- Warm end of a refrigerator's cylinder. It joins the cylinder tube to the drive housing below and to a vacuum vessel's neck above.
- Datum: the housing's top face, on the cylinder's axis.
- Housing: a 59.9 mm spigot, 6 mm high, with a 60 x 2 mm O-ring; four M6 screws from below at x = -18 and 29, y = ±38 mm, reaching 8 mm past the datum.
- Tube: 304, 60 mm inside, 62 mm outside, its lower end at 9 mm.
- Neck flange: 146 mm across, underside at 10 mm; a 104 mm recess, 7.5 mm deep, with a 104 x 3 mm O-ring in a groove out to 112.1 mm; six M6 threads on 128 mm, the first at x = 64.
- A piston with a springy PTFE ring enters from below at assembly.
- Helium at 22 bar inside, vacuum above the neck joint.
- 300 a year.

Both seals and the tube must share one axis, so the flange is turned from 304 hollow bar, then drilled and tapped. The notches in its rim are milled.

The plate is 146 mm across and 10 mm thick. A 103.9 mm hub rises 7 mm into the neck's recess and centres the cylinder. It also makes the metal 17 mm thick over the housing screws. Their holes end 12 mm deep, so 5 mm stay solid and no thread opens into the vacuum.

Helium pushes the housing off with at most 2.2 MPa x 3,360 mm² = 7.4 kN. The left pair of screws takes 29/47 of it, 2.3 kN per screw.

The tube sits in a socket of 62.1 mm, 8 mm deep, for brazing. End pressure loads that joint with 6.2 kN / 1,560 mm² = 4 MPa.

Underneath, a 65.4 mm counterbore, 1.5 mm deep, squeezes the housing's O-ring by a quarter. Above it a 15 degree cone closes the piston ring as it enters.

Two notches, 42 mm wide, cut the rim at front and back. They stop 60 mm from the axis, outside the neck's O-ring groove.

The model, in OpenSCAD:

```openscad
// Cylinder flange.

$fn = 96;

PITCH = 1;  // M6, ISO 261 coarse
SLIP = 0.1;  // play of spigots and of brazed and welded sockets
CORD = 2;  // O-rings round spigots
NECK_FLANGE_D = 146;
NECK_PCD = 128;
NECK_BOLTS = 6;
CYL_FLANGE_T = 10;
HUB_D = 104;
HUB_H = 7;
NOTCH_W = 42;
NOTCH_Y = 60;
BORE_1 = 60;
CYL_WALL = 1;
TUBE_IN = 8;
LEDGE_R = 6.5;
HEAD_SCREWS = [for (x = [-18, 29], y = [-38, 38]) [x, y]];
EASE = 0.5;  // chamfer of the outer rims

top = CYL_FLANGE_T + HUB_H;
eps = 0.01;

// Blind tapped hole, down from z = 0.
module tapped(d, depth, pitch = PITCH) {
    translate([0, 0, -depth])
        cylinder(d = d, h = depth + eps);
    translate([0, 0, -depth - 2 * pitch])
        cylinder(d = d - pitch, h = depth + 2 * pitch + eps);
}

// Flange and hub with the stepped bore, turned in one piece.
module turned() {
    flange_r = NECK_FLANGE_D / 2;
    hub_r = (HUB_D - SLIP) / 2;
    bore_r = BORE_1 / 2;
    socket_r = bore_r + CYL_WALL + SLIP / 2;

    // Counterbore for an O-ring round a spigot: a quarter of squeeze.
    gland_r = (BORE_1 + 2.7 * CORD) / 2;
    gland_h = 0.75 * CORD;

    // Cone that leads a seal into the bore.
    throat = 2 * CORD;
    mouth_r = bore_r + (throat - gland_h) * tan(15);

    rotate_extrude($fn = 240)
        polygon([
            [gland_r, 0],
            [flange_r - EASE, 0],
            [flange_r, EASE],
            [flange_r, CYL_FLANGE_T - EASE],
            [flange_r - EASE, CYL_FLANGE_T],
            [hub_r, CYL_FLANGE_T],
            [hub_r, top - EASE],
            [hub_r - EASE, top],
            [socket_r, top],
            [socket_r, top - TUBE_IN],
            [bore_r, top - TUBE_IN],
            [bore_r, throat],
            [mouth_r, gland_h],
            [gland_r, gland_h]
        ]);
}

module notch() {
    translate([NOTCH_Y + NOTCH_W / 2, 0, -eps])
        linear_extrude(CYL_FLANGE_T + 2 * eps)
            offset(r = LEDGE_R)
                offset(delta = -LEDGE_R)
                    square(NOTCH_W, center = true);
}

difference() {
    turned();

    for (a = [90, 270])
        rotate([0, 0, a])
            notch();

    for (i = [0 : NECK_BOLTS - 1])
        rotate([0, 0, i * 360 / NECK_BOLTS])
            translate([NECK_PCD / 2, 0, -eps])
                cylinder(d = 6.6, h = CYL_FLANGE_T + 2 * eps);

    for (p = HEAD_SCREWS)
        translate(p)
            rotate([180, 0, 0])
                tapped(6, 10);
}
```
